Owners lift the dust bin out of a robot vacuum by a handle that folds flat on the bin's cover. Full, the bin weighs 0.4 kg; allow 10 N for a jerk.

Datum: the hinge line, 2.4 above the cover's flat top.

- Hinge: two lugs with inner faces 84.6 apart. A 2.2 mm screw tip stands 3.8 out of each, pointing inward.
- The handle folds to the rear but may be laid forward too, so it swings through 180 degrees.
- Folded, it has 5.9 between the cover and the robot's lid, and 49 to the rear of the hinge line.
- Laid forward, it comes up to the latch's ribs, which stand 3 high on the cover. One pair begins 41 ahead of the hinge line, 9 to 10.5 from the middle; the other 40.7 ahead, 13.2 to 15 from the middle.

Two or three fingers must fit through it, and a fingernail must be able to raise it from flat. Hands may be dusty. 100,000 a year.

A half ring fills the space between the lugs best: 42 outer radius, 8.5 wide, with a 67 mm opening for the fingers. It is moulded in ABS and parts in its middle plane, so both faces are alike and it can lie flat either way.

A plain half ring does not clear the latch's ribs: 9 from the middle it reaches 41.0 forward, just where the inner ribs begin, and with 0.1 of play on the screws it can catch on them. So the ring's outer edge has a flat 40.6 from the hinge line, 1.4 deep and 21.5 long, which leaves 0.4. The flat cuts the ring's chamfer away, so its own edges are chamfered by 0.8 too. The ring is 7.1 wide there.

It is 4.4 thick, which leaves 0.2 above the cover and more than 1 below the lid. With 10 N, each leg carries 5 N; the bending moment cannot exceed 5 x 38 = 190 N mm, or 190 / 48 = 4 MPa in the full ring and 190 / 33 = 5.8 MPa at the flat, even without the lip. The ring's edges, chamfered by 0.8, are kind to fingers. Those of the lip in its middle, on which the fingers pull, would be sharp if left square, so they are rounded by 0.5.

Each end is a short barrel, 4.6 across, with a 2.4 hole that turns on the screw's tip. The hole is 5 deep, so the tip does not touch its end.

In the middle a thinner lip, 20 wide, reaches 4 into the opening. Its underside is 1.2 above the cover, enough for a fingernail.

CAD program (build123d, mm):

```python
"""Bin handle."""

from math import radians, tan
from build123d import *

DRAFT = 1
LOW_DRAFT = 0.5
SIDES = (1, -1)                                          # right, left
HANDLE_R = 42
HANDLE_W = 8.5
HANDLE_T = 4.4
HANDLE_BEVEL = 0.8
HANDLE_FLAT = 40.6                                       # from the hinge line; the latch's inner ribs begin at 41


def lean(height, draft=LOW_DRAFT):
    return abs(height) * tan(radians(draft))


def prism(face, height, draft, root, tip):
    """A drafted body on that face, rounded at its tip. At its root it blends into a sole, which lies in the wall that carries it."""
    with BuildPart(mode=Mode.PRIVATE) as body:
        extrude(face, height, dir=(0, 0, 1), taper=draft)
        if tip:
            fillet(body.edges().group_by(Axis.Z)[-1], tip)
        if root:
            extrude(Face(face.outer_wire().offset_2d(root + 0.1, Kind.INTERSECTION)), 0.2, dir=(0, 0, -1))
            fillet(body.faces().filter_by(Plane.XY).sort_by(Axis.Z)[1].inner_wires()[0].edges(), root)
    return body.part


def drafted(sketch, z0, z1, draft=DRAFT, mode=Mode.ADD, on=Plane.XY, root=0, tip=0):
    """Extrudes a sketch from z0 up or down to z1; it narrows by its draft. root and tip are its blends at z0 and z1."""
    bodies = [prism(face, abs(z1 - z0), draft, root, tip) for face in sketch.faces()]
    add([on * Pos(Z=z0) * (body if z1 > z0 else body.mirror(Plane.XY)) for body in bodies], mode=mode)


def blocks(boxes, z0, z1, r=0, draft=DRAFT, mode=Mode.ADD, on=Plane.XY, root=0, tip=0):
    """Drafted walls, ribs or pockets, each given as x0, x1, y0, y1 at z0."""
    plans = []
    for x0, x1, y0, y1 in boxes:
        with BuildSketch(mode=Mode.PRIVATE) as plan:
            with Locations(((x0 + x1) / 2, (y0 + y1) / 2)):
                RectangleRounded(abs(x1 - x0), abs(y1 - y0), r) if r else Rectangle(abs(x1 - x0), abs(y1 - y0))
        plans.append(plan.sketch.face())
    drafted(Sketch(plans), z0, z1, draft, mode, on, root, tip)


def box_at(x, y, length, width):
    return x - length / 2, x + length / 2, y - width / 2, y + width / 2


def turned(profile, at=((0, 0),), mode=Mode.ADD, on=Plane.XY):
    """Revolves a profile of (radius, z) about an upright axis at each point; a third number blends that corner."""
    with BuildSketch(Plane.XZ, mode=Mode.PRIVATE) as section:
        Polygon(*[corner[:2] for corner in profile], align=None)
        for r, z, blend in (corner for corner in profile if len(corner) == 3 and corner[2]):
            fillet(section.vertices().sort_by_distance((r, z, 0))[0], blend)
    body = revolve(section.sketch, Axis.Z, mode=Mode.PRIVATE)
    add([on * Pos(*p) * body for p in at], mode=mode)


def posts(at, z0, z1, d, draft=LOW_DRAFT, mode=Mode.ADD, on=Plane.XY, root=0, tip=0):
    """Round bosses from their root z0 to their free end z1, where they are d across. root and tip are their blends."""
    r, sole = d / 2 + lean(z1 - z0, draft), z0 - 0.2 if z1 > z0 else z0 + 0.2
    foot = [(0, sole), (r + root + 0.1, sole), (r + root + 0.1, z0)] if root else [(0, z0)]
    turned([*foot, (r, z0, root), (d / 2, z1, tip), (0, z1)], at, mode, on)


def holes(at, mouth, bottom, d, lead=0, on=Plane.XY):
    """Straight holes with a lead-in at the mouth."""
    inward = lead if bottom > mouth else -lead
    entry = [(d / 2 + lead, mouth), (d / 2, mouth + inward)] if lead else [(d / 2, mouth)]
    turned([(0, mouth), *entry, (d / 2, bottom), (0, bottom)], at, Mode.SUBTRACT, on)


with BuildPart() as handle:
    with BuildSketch():
        Circle(HANDLE_R)
        Circle(HANDLE_R - HANDLE_W, mode=Mode.SUBTRACT)
        Rectangle(3 * HANDLE_R, 2 * HANDLE_R, align=(Align.CENTER, Align.MIN), mode=Mode.INTERSECT)
    extrude(amount=HANDLE_T / 2, both=True)
    chamfer(handle.edges().filter_by(GeomType.CIRCLE), HANDLE_BEVEL)
    half = HANDLE_T / 2 - HANDLE_BEVEL
    with BuildSketch(Plane.YZ):  # cuts the flat that clears the latch's ribs, and chamfers its edges
        Polygon((HANDLE_FLAT, half), (HANDLE_FLAT, -half), (HANDLE_FLAT - 2, -half - 2), (HANDLE_R + 1, -half - 2),
                (HANDLE_R + 1, half + 2), (HANDLE_FLAT - 2, half + 2), align=None)
    extrude(amount=HANDLE_R, both=True, mode=Mode.SUBTRACT)
    for way in SIDES:  # a nail goes under this lip, and fingers pull on its rounded edges
        blocks([box_at(0, HANDLE_R - HANDLE_W, 20, 8)], 0, way * 1.2, 3, 0, tip=0.5)
    for side in SIDES:
        posts([(0, 0)], side * (HANDLE_R - HANDLE_W - 0.3), side * (HANDLE_R + 0.05), HANDLE_T + 0.2, 0, on=Plane.YZ)
        holes([(0, 0)], side * (HANDLE_R + 0.05), side * (HANDLE_R - 5), 2.4, 0.2, Plane.YZ)  # it swings on the tips of two screws

result = handle.part
```
